- Front of a hand-thrown survey drone; 60 a year. It closes the body and stops the battery in a nose-first landing.
- Datum: x right from the centreline, y forward from the body's tail, z up from the ground.
- It meets a 0.8 mm nylon body shell at y 371, flush outside. The body's spigot reaches 8 mm into it, 0.9 mm under the surface.
- Battery: 388 g, front face at y 430 in its foremost place, with a 5 mm foam pad ahead. It pushes with 114 N.
- Plywood floor: underside z 12.5, front edge y 424.
- Hatch: 79 mm wide, front end y 415, on a 3 mm foam gasket.
- Pitot tube: 3 mm, mouth at y 478, z 33, looking 10° down; fitted from behind.
- Arming key: right cheek, near x 58, y 431, pulled forward and outward; socket 10.2 x 5.2 x 9 mm.
- Cooling air enters here, through 3 mm filter foam.
- One M3 skid screw at x 0, y 386.
- Sun, dust, 0 to 40 °C.

The cone has to be a smooth skin outside and a crash stop inside, with many small seats. Sintered PA12 makes all that in one piece without a mould, and grows in the sun as the nylon body does.

The skin is 0.8 mm. A 1.6 mm former at y 435 backs the battery's pad. Two 1.2 mm webs lead its 114 N forward to the tip, which is solid from y 464 because it strikes first.

The pitot bore opens into a cross slot behind the tip, so a bent tube can slide in from the bay. The slot's front slants with the tube's bend, from 13 mm behind the tube's mouth at x 0 to 39 mm behind it at x -36, which is y 439.8. A front straight across would break out of the left cheek: at x -36 it would reach y 465.4, but the outside of the skin is at y 462.9. That would leave a hole about 4 mm wide and 3 mm high, which lets in unfiltered dust. The key sits in a well 32 x 18 mm and 15.5 mm deep, angled 45° outward, which leaves room for fingers without a projecting grip.

Each cheek has four 2.4 mm air slots under a short duct that carries the filter. Runners 8 mm wide support the floor, with a 0.5 mm gap for elastic adhesive. The hatch's ledge runs on round the front of its opening. The cone is sintered standing on its seam.

CAD program (CadQuery, mm):

```python
"""Nose cone. With its solid tip, the battery's stop, the front of the hatch's rim and the two air inlets. The pitot tube slides in from behind, along a slot."""

import math
import cadquery as cq

CHORD_Z = 34  # the plane through the leading and trailing edges; the skids stand on z = 0
JOINT_X, TIP_X = 139, 498
ROOT_LE, ROOT_TE, TIP_LE = 348, -18, 52
NOSE_LINE = [(0, 477), (20, 473.5), (40, 458.5), (60, 428), (80, 400), (110, 372.5), (JOINT_X, ROOT_LE)]
UP, DOWN = 1, -1
WING_TOP = [(0, 0), (0.15, 12.8), (0.3, 24.3), (0.45, 32.5), (0.6, 32.5), (0.75, 23.5), (0.9, 9), (1, 0)]
CENTRE_DEPTH = 1.26  # as a share of the section at the joint
UNDER_SLOPE, FLAT_FROM, CHIN = 0.04, 0.5, 2.2  # the underside is flat behind this station, and curves up by this power ahead of it
KEEL = {UP: [(0, 0), (0.12, 13), (0.24, 27.5), (0.36, 45), (0.48, 60), (0.6, 66), (0.7, 58.5), (0.8, 40.5), (0.9, 20.5), (1, 4)],
        DOWN: [(0, 0), (0.12, 8.5), (0.24, 17.5), (0.36, 25.5), (0.48, 28.6), (0.6, 29), (0.7, 28.7), (0.8, 25), (0.9, 15), (1, 4)]}  # belly
HUMP_FADE = {UP: [(0, 1), (20, 0.84), (40, 0.55), (60, 0.3), (80, 0.14), (110, 0.02), (JOINT_X, 0)],
             DOWN: [(0, 1), (20, 0.97), (40, 0.8), (60, 0.5), (80, 0.23), (110, 0.03), (JOINT_X, 0)]}
RIDGE = {UP: -0.004, DOWN: 0}  # the halves of the back meet in a faint crease
BOSS_RISE = [(0, 24.5), (10, 23), (18, 19), (26, 13), (38, 6), (50, 2.5), (70, 0.4), (100, 0)]  # the motor boss across x
BOSS_FADE = [(0, 1), (23, 0.62), (50, 0.2), (68, 0.06), (90, 0)]  # and along y
STATIONS = [math.sin(math.pi / 2 * k / 36) for k in range(31)] + [0.975, 0.987, 1]
SKIN, WEB, WALL = 0.8, 0.8, 1.2
BOND, SLOT_PLAY = 0.1, 0.2  # glue line; play of a piece in its pocket
LINING = SKIN + BOND  # what is bonded under a skin lies this far under the outside
EDGE = SKIN + BOND / 2  # half the trailing edge
NOSE_SEAM = 371  # the body is parted here to fit the powder bed; the seam is bonded, filled and painted over
WINDOW_RIM = 3  # left round a lightening hole; the powder leaves by these holes
FORMER_Y = 435
FORMER = 1.6
BULKHEAD_TOP = 66
FORMER_WINDOW, FORMER_WEB_X, FORMER_EYE = (22, 44), 14, 14  # two webs carry the battery's stop to the tip of the nose
BUMPER_Y = 464  # the tip of the nose is solid from here on
FLOOR_Z = 12.5
FLOOR_BED = 0.5  # elastic polyurethane, in which the nylon shrinks, grows and flexes under the plywood floor
FLOOR_PIP, FLOOR_PIP_AT = 3, (18, 408)  # it keeps the bed from being squeezed out
RUNNER_X, RUNNER_NOSE, RUNNER_SEAT = 21, (398, 420), 8  # under the pack the runners are this wide
KEY_AT, KEY_WAY, KEY_WELL, KEY_WELL_R, KEY_FLOOR = (58, 431.5, 32), 45, (18, 32, 15.5), 6, 1.6  # the arming key lies level in a well in the right cheek, and pulls out forward and outward
INLET_AT = (56, 394)
INLET = (16, 22)
INLET_TOP = 26
INLET_SLOT = 2.4
PITOT_Z, PITOT_DIP, PITOT_PROUD, PORT_TUBE = 33, 10, 1.2, 3  # it stands at the stagnation point of level flight, and looks into that flow
PITOT_PATH, PITOT_R, PITOT_STAY = [(0, 0), (0, 19), (-36, 45), (-36, 96)], 6, (392, 43, 54)  # it runs round the pack to the hatch's opening: across and along; its stay: y and z
SKID_SCREW = (0, 386)
SKID_BOSS = (8, 5)
HATCH_Y, HATCH_LENGTH, HATCH_WIDTH, HATCH_R, HATCH_GAP = 299.5, 231, 79, 35, 0.5
RIM_LAP, RIM_LEDGE, RIM_FLOOR, HATCH_LAND, GASKET, GASKET_SQUEEZE = 2.5, 4.5, 1, 2, 3, 0.8
GASKET_DEPTH = HATCH_LAND + GASKET - GASKET_SQUEEZE
RIM_DEPTH = GASKET_DEPTH + RIM_FLOOR
POWER_SOCKET = (10.2, 5.2, 9)


def smooth(rows, start=None, end=None):
    """The cubic spline through rows (u, v), with these slopes at its ends if given."""
    u, v = zip(*rows)
    h = [b - a for a, b in zip(u, u[1:])]
    d = [(b - a) / w for a, b, w in zip(v, v[1:], h)]
    system = [(0, 2, 1, 3 * d[0]) if start is None else (0, 1, 0, start)]
    system += [(h[i], 2 * (h[i - 1] + h[i]), h[i - 1], 3 * (h[i] * d[i - 1] + h[i - 1] * d[i])) for i in range(1, len(h))]
    system += [(1, 2, 0, 3 * d[-1]) if end is None else (0, 1, 0, end)]
    upper, slope = [0], [0]
    for a, b, c, r in system:
        pivot = b - a * upper[-1]
        upper, slope = upper + [c / pivot], slope + [(r - a * slope[-1]) / pivot]
    for i in range(len(u) - 1, 0, -1):
        slope[i] -= upper[i] * slope[i + 1]

    def value(at):
        i = min(max(sum(a <= at for a in u) - 1, 0), len(h) - 1)
        t = (at - u[i]) / h[i]
        return (1 - t) ** 2 * ((1 + 2 * t) * v[i] + t * h[i] * slope[i + 1]) + t * t * ((3 - 2 * t) * v[i + 1] + (t - 1) * h[i] * slope[i + 2])
    return value


LE_SLOPE = (TIP_LE - ROOT_LE) / (TIP_X - JOINT_X)
nose_line, wing_top = smooth(NOSE_LINE, -0.05, LE_SLOPE), smooth(WING_TOP)
keel = {side: smooth(rows) for side, rows in KEEL.items()}
hump_fade = {side: smooth(rows, RIDGE[side], 0) for side, rows in HUMP_FADE.items()}
boss_rise, boss_fade = smooth(BOSS_RISE, 0, 0), smooth(BOSS_FADE, None, 0)


def wing(s, side):
    """How far the outside of the wing lies from the chord plane, at the joint."""
    if side == UP:
        return wing_top(s) + EDGE * s * s
    return (UNDER_SLOPE * (ROOT_LE - ROOT_TE) * (1 - s * s) + EDGE) * (1 - max(1 - s / FLAT_FROM, 0) ** CHIN)


def body(x, s, side):
    """A point on the outside of the centre body: the wing's section, the hump and the motor boss."""
    y = nose_line(x) * (1 - s * s)
    plain = wing(s * math.sqrt(ROOT_LE / (ROOT_LE - ROOT_TE)), side)
    deepen = (CENTRE_DEPTH - 1) * (1 - s ** 4)
    hump = (keel[side](s) - plain * (1 + deepen)) * hump_fade[side](x)
    boss = boss_rise(min(x, BOSS_RISE[-1][0])) * boss_fade(min(y, BOSS_FADE[-1][0]))
    return x, y, CHORD_Z + side * (plain * (1 + deepen * (1 - x / JOINT_X)) + hump + boss)


def normal(x, s, side, step=1e-4):
    along = cq.Vector(body(x, s + step, side)) - cq.Vector(body(x, s - step, side))
    across = cq.Vector(body(x + step, s, side)) - cq.Vector(body(x, s, side))
    return along.cross(across).normalized() * side


def under(x, s, side, depth):
    """The point of the section at x that lies depth under the outside."""
    out = normal(x, s, side)
    way = cq.Vector(0, out.y * (s < 1), out.z * (s > 0))
    return cq.Vector(body(x, s, side)) - way * (depth / way.Length ** 2)


def station(x, y):
    return math.sqrt(min(max(1 - y / nose_line(x), 0), 1))


def height(x, y, side, depth=LINING):
    """The z at which the plumb line through x, y lies depth under the outside."""
    aim = y
    for _ in range(4):
        point = under(x, station(x, aim), side, depth)
        aim += y - point.y
    return point.z


def section(x, side, depth, stations=STATIONS):
    return cq.Edge.makeSpline([under(x, s, side, depth) for s in stations], parameters=list(stations))


def between(first, last, count):
    return [first + (last - first) * k / count for k in range(count + 1)]


def hull(depth):
    """All that lies more than depth under the outside of the body's right half."""
    wires = []
    for x in between(0, JOINT_X, 24):
        top, chin = section(x, UP, depth), section(x, DOWN, depth)
        wires.append(cq.Wire.assembleEdges([top, cq.Edge.makeLine(top.endPoint(), chin.endPoint()), chin]))
    return cq.Workplane(obj=cq.Solid.makeLoft(wires))


def back_layer(outer, inner):
    """The right half of the sheet between two depths under the outside, round the hatch."""
    wires = []
    for x in between(0, 50, 10):
        a, b = (section(x, UP, depth, between(0.24, 0.84, 20)) for depth in (outer, inner))
        wires.append(cq.Wire.assembleEdges([
            a, cq.Edge.makeLine(a.endPoint(), b.endPoint()), b, cq.Edge.makeLine(b.startPoint(), a.startPoint())]))
    return cq.Workplane(obj=cq.Solid.makeLoft(wires))


def raised(place, by=0):
    """A workplane at this place, moved along its normal."""
    return cq.Workplane(cq.Plane(place * cq.Location((0, 0, by))))


def block(x, y, z):
    """A box over these spans."""
    return cq.Workplane().box(x[1] - x[0], y[1] - y[0], z[1] - z[0], centered=False).translate((x[0], y[0], z[0]))


def ahead(y):
    """All the room in front of y."""
    return block((-200, 200), (y, 600), (-100, 250))


def plate(wide, long, radius):
    return cq.Sketch().rect(wide, long).vertices().fillet(radius)


def hatch_plan(grow, bottom=0):
    outline = plate(HATCH_WIDTH + 2 * grow, HATCH_LENGTH + 2 * grow, HATCH_R + grow)
    return cq.Workplane(origin=(0, HATCH_Y, bottom)).placeSketch(outline).extrude(120)


PITOT = cq.Location((0, NOSE_LINE[0][1], PITOT_Z), (1, 0, 0), 90 - PITOT_DIP) * cq.Location((0, 0, -PITOT_PROUD))
key_way = math.radians(KEY_WAY)
KEY = cq.Location(cq.Plane(KEY_AT, (0, 0, 1), (math.cos(key_way), math.sin(key_way), 0))) * cq.Location((0, 0, -KEY_WELL[2]))  # the well's floor
KEY_PORT = KEY * cq.Location((0, 0, -POWER_SOCKET[2]))
SKID_SEAT = (*SKID_SCREW, round(height(*SKID_SCREW, DOWN, 0) - 0.5, 1))


def hatch_rim():
    """The right half of the stepped ledge round the hatch's opening; the gasket lies on it."""
    rebate = hatch_plan(HATCH_GAP + 0.2).intersect(back_layer(-1, GASKET_DEPTH))
    return (
        hatch_plan(RIM_LAP)
        .cut(hatch_plan(-RIM_LEDGE))
        .intersect(back_layer(SKIN / 2, RIM_DEPTH))
        .cut(rebate)
    )


def nose_fittings():
    """What the nose has only once: the arming key's well on the right, the pitot tube's stay on the left, and the boss for the skid."""
    (high, wide, deep), (y, *stay_z) = KEY_WELL, PITOT_STAY
    inside = hull(SKIN / 2)
    stay = (
        block((-PITOT_PATH[-1][0] - 3, JOINT_X), (y - FORMER, y), stay_z)
        .edges("|Y").fillet(2)
        .intersect(inside)
        .mirror("YZ")
    )
    holder = raised(KEY_PORT).box(
        POWER_SOCKET[0] + 2 * WALL, POWER_SOCKET[1] + 2 * WALL, POWER_SOCKET[2] - 0.5, centered=(True, True, False))
    boss = cq.Workplane(origin=SKID_SEAT).circle(SKID_BOSS[0] / 2).extrude(SKID_BOSS[1])
    return (
        raised(KEY, -KEY_FLOOR)
        .placeSketch(plate(high + 2 * WEB, wide + 2 * WEB, KEY_WELL_R + WEB))
        .extrude(2 * deep)
        .intersect(inside)
        .union(holder)
        .union(stay)
        .union(boss)
    )


def keyed(wide, deep):
    """A connector's outline, with two corners cut so that it goes in one way only."""
    return [(-wide / 2, -deep / 2), (wide / 2 - 1, -deep / 2), (wide / 2, 1 - deep / 2), (wide / 2, deep / 2 - 1), (wide / 2 - 1, deep / 2), (-wide / 2, deep / 2)]


(wide, long), bend, (aside, end) = INLET, PITOT_PATH[1][1], PITOT_PATH[-1]
nose_y = NOSE_LINE[0][1]

a, b = FORMER_WINDOW
window = (
    cq.Workplane("XZ", origin=(0, FORMER_Y, 0))
    .polyline([(x, height(x, FORMER_Y, side) - side * WINDOW_RIM) for x, side in ((a, DOWN), (b, DOWN), (b, UP), (a, UP))])
    .close()
    .extrude(-FORMER)
    .edges("|Y").fillet(4)
)
former = (
    block((-1, JOINT_X), (FORMER_Y, FORMER_Y + FORMER), (0, 120))
    .cut(window)
    .cut(cq.Workplane("XZ", origin=(0, FORMER_Y, CHORD_Z)).circle(FORMER_EYE / 2).extrude(-FORMER))
)
web = block((FORMER_WEB_X, FORMER_WEB_X + WALL), (FORMER_Y, nose_y), (0, 120)).cut(
    cq.Workplane("YZ", origin=(FORMER_WEB_X, (FORMER_Y + FORMER + BUMPER_Y) / 2, CHORD_Z + 2))
    .circle(FORMER_EYE / 2)
    .extrude(WALL)
)
runner = block((RUNNER_X + WALL - RUNNER_SEAT, RUNNER_X + WALL), RUNNER_NOSE, (0, FLOOR_Z - FLOOR_BED))
pip = cq.Workplane(origin=(*FLOOR_PIP_AT, 0)).circle(FLOOR_PIP / 2).extrude(FLOOR_Z - BOND)
bumper = block((-1, JOINT_X), (BUMPER_Y, nose_y), (0, 120))
inlet = cq.Workplane(origin=(*INLET_AT, 0))
duct = (
    inlet.placeSketch(plate(wide + 2 * WALL, long + 2 * WALL, 2)).extrude(INLET_TOP)
    .cut(cq.Workplane(origin=(*INLET_AT, 0)).placeSketch(plate(wide, long, 1)).extrude(INLET_TOP))
)
frame = former.union(web).union(runner).union(pip).union(bumper).union(duct)

room = hull(SKIN).intersect(ahead(NOSE_SEAM - 1)).cut(frame)
rim = hatch_rim().intersect(ahead(NOSE_SEAM + BOND))

# for the pitot tube; its front slants with the tube's bend, and so stays inside the left cheek
slant = math.degrees(math.atan2(PITOT_PATH[2][1] - bend, -aside))
slot_front = PITOT * cq.Location((0, 0, bend - PITOT_R))
slot_wide = PORT_TUBE + 2 * SLOT_PLAY
slot = (
    raised(slot_front)
    .moveTo(aside / 2, 0)
    .slot2D(slot_wide - aside, slot_wide)
    .extrude(end - bend)
    .intersect(raised(slot_front * cq.Location((0, 0, 0), (0, 1, 0), slant)).rect(400, 400).extrude(300))
)

half = (
    hull(0)
    .intersect(ahead(NOSE_SEAM + BOND))
    .cut(room)
    .cut(hatch_plan(HATCH_GAP, BULKHEAD_TOP))
    .cut(
        cq.Workplane(origin=(*INLET_AT, 0))
        .rarray(wide / 4, 1, 4, 1)
        .slot2D(long - 1, INLET_SLOT, 90)
        .extrude(INLET_TOP)
    )
    .union(rim)
)
cone = (
    half.union(half.mirror("YZ"))
    .union(nose_fittings())
    .cut(raised(KEY).placeSketch(plate(*KEY_WELL[:2], KEY_WELL_R)).extrude(3 * KEY_WELL[2]))
    .cut(
        raised(KEY_PORT)
        .polyline(keyed(POWER_SOCKET[0] + 2 * BOND, POWER_SOCKET[1] + 2 * BOND))
        .close()
        .extrude(POWER_SOCKET[2] + 1)
    )
    .cut(cq.Workplane(origin=SKID_SEAT).circle(4 / 2).extrude(2 * SKID_BOSS[1]))  # M3 heat-set insert
    .cut(raised(PITOT).circle(PORT_TUBE / 2 + BOND).extrude(bend, both=True))
    .cut(slot)
)

result = cone
```
